Please design the rear housing of a toy submarine's side thruster. Two go on each boat, 200,000 a year, and the same piece must serve both sides. Measure in mm along the shaft, x aft from the boat's bow collar.

It holds a motor 7 across and 16 long, put in from the front, with its face at x 88.5 and a 1 mm shaft that ends at x 93.9. A rubber seal needs a pocket 4 across and 1.2 deep against that face. The front fairing joins at x 66; its bore is 9.44 to 9.52 and takes a spigot up to 3 long. The mounting strut's tail, up to 6.2 wide, lies over the housing from x 66 to 71.2; its underside widens from radius 5.54 at the front to 5.64 at the rear.

The propeller, 12.6 across, is pressed on from aft between x 91.1 and 94.7. It needs a guard against tank walls and knocks of 20 N. The hull's stern stays 12 from the shaft aft of x 72.

The propeller goes on from behind, so the guard must let it through. The rear ring has a bore of 15.5 mm for a 12.6 mm propeller. A smaller ring sits further forward, and a cone of 3° leads from one to the other, so a single core draws out through both and no slide is needed.

Four struts carry the rings. Webs tie them to the housing as far as x 89.7, which leaves only 5.3 mm free beside the propeller. The struts there are about 2.2 mm wide and 1 mm deep. A sideways 20 N on the rear ring bends them to some 30 MPa by estimate. ABS bears that, but the 1 mm ring bends too, so it is to be tested.

The motor's seat is 7.06 mm across at its face and widens forward, so the motor slides in and can be potted behind. The seal's pocket follows, then a 1.3 mm shaft hole. Everything but the struts and webs is round about the shaft, and these are symmetrical, so one mould serves both sides.

CAD program (FreeCAD, mm):

```python
"""Thruster pod. The motor's housing with its two guard rings and four struts, along x about the shaft."""

import FreeCAD as App
import Part
from FreeCAD import Vector

MOTOR_D = 7
SHAFT_D = 1
SEAL_D = 4
SEAL_LENGTH = 1.2
NOSE_LENGTH = 2.2
POD_R = 5.5
POD_JOINT_X = 66
POD_WAIST_X = 71
POD_MOTOR_X = 88.5
GUARD_RINGS = ((76.5, 79.3, 5.9, 6.9), (95, 98, 7.75, 8.8))  # from x, to x, inner and outer radius; a cone of 3 degrees leads from the first into the bore of the second
STRUT_WIDTH, WEB_WIDTH = (1.4, 2.3), (1.35, 0.95)

ORIGIN, AXIS_X = Vector(0, 0, 0), Vector(1, 0, 0)


def outline(points, z=0):
    corners = [Vector(x, y, z) for x, y in points]
    return Part.Face(Part.makePolygon(corners + corners[:1]))


def mirrored(profile):
    return [*profile, *((x, -r) for x, r in reversed(profile))]


def revolved(points, start=0):
    """A full turn of the profile about the shaft's axis, with its seam at the start angle."""
    return outline(points).revolve(ORIGIN, AXIS_X, 360).rotated(ORIGIN, AXIS_X, start)


def crossed(profile):
    """Two slabs through the shaft's axis, turned by 45 and 135 degrees about x."""
    slab = outline(mirrored(profile), -12).extrude(Vector(0, 0, 24))
    return slab.rotated(ORIGIN, AXIS_X, 45).fuse(slab.rotated(ORIGIN, AXIS_X, 135))


def motor_seat(face):
    """The inside of a motor housing, from the motor's front face to the shaft's exit: seal pocket and shaft hole"""
    return [(face, MOTOR_D / 2 + 0.03), (face, SEAL_D / 2 + 0.2), (face + 0.2, SEAL_D / 2), (face + SEAL_LENGTH, SEAL_D / 2), (face + SEAL_LENGTH, SHAFT_D / 2 + 0.15), (face + NOSE_LENGTH, SHAFT_D / 2 + 0.15)]


def guard_line():
    """The cone that runs from the pod's waist through both guard rings; the struts stand on it."""
    (a0, a1, a_in, a_out), (b0, b1, b_in, b_out) = GUARD_RINGS
    return [(POD_WAIST_X, POD_R + 0.1), (a0, a_in), (a1, a_out), (b0, b_in), (b1, b_out)]


r, line = MOTOR_D / 2, guard_line()

tip = GUARD_RINGS[1][0] + 0.5
struts = revolved([(POD_JOINT_X + 0.5, POD_R - 0.3), (POD_WAIST_X, POD_R - 0.3), *line[:4], (tip, line[3][1] + 0.1), (tip, line[4][1] - 0.08), (line[1][0] - 2, 8.1), (POD_JOINT_X + 0.5, POD_R + 0.6)])
struts = struts.common(crossed([(POD_JOINT_X, STRUT_WIDTH[0] / 2), (tip, STRUT_WIDTH[1] / 2)]))

# they tie the struts to the housing up to the propeller
end = POD_MOTOR_X + 1.2
webs = revolved([(POD_WAIST_X, r + 0.6), (POD_MOTOR_X - 0.5, r + 0.6), (end, line[3][1]), (line[2][0], line[2][1] + 0.2), (line[1][0], line[1][1] + 0.2), (POD_WAIST_X, POD_R + 0.3)])
webs = webs.common(crossed([(POD_WAIST_X, WEB_WIDTH[0] / 2), (end, WEB_WIDTH[1] / 2)]))

# the seams of housing and rings lie under a strut, where they split no face
spigot = [(POD_JOINT_X - 3, r + 0.26), (POD_JOINT_X - 3, r + 0.95), (POD_JOINT_X - 2.7, r + 1.17), (POD_JOINT_X, r + 1.2)]
pod = revolved([*spigot, (POD_JOINT_X, POD_R), line[0], (POD_WAIST_X + 2.5, r + 1.35), (POD_MOTOR_X + 0.4, r + 1.1), (POD_MOTOR_X + NOSE_LENGTH, 2.2), *motor_seat(POD_MOTOR_X)[::-1]], 45)
rings = [revolved([(x0, inner), (x0, outer - 0.06), (x1, outer), (x1, inner + 0.06)], 45) for x0, x1, inner, outer in GUARD_RINGS]

result = pod.multiFuse([*rings, struts, webs]).removeSplitter()
Part.show(result)
```
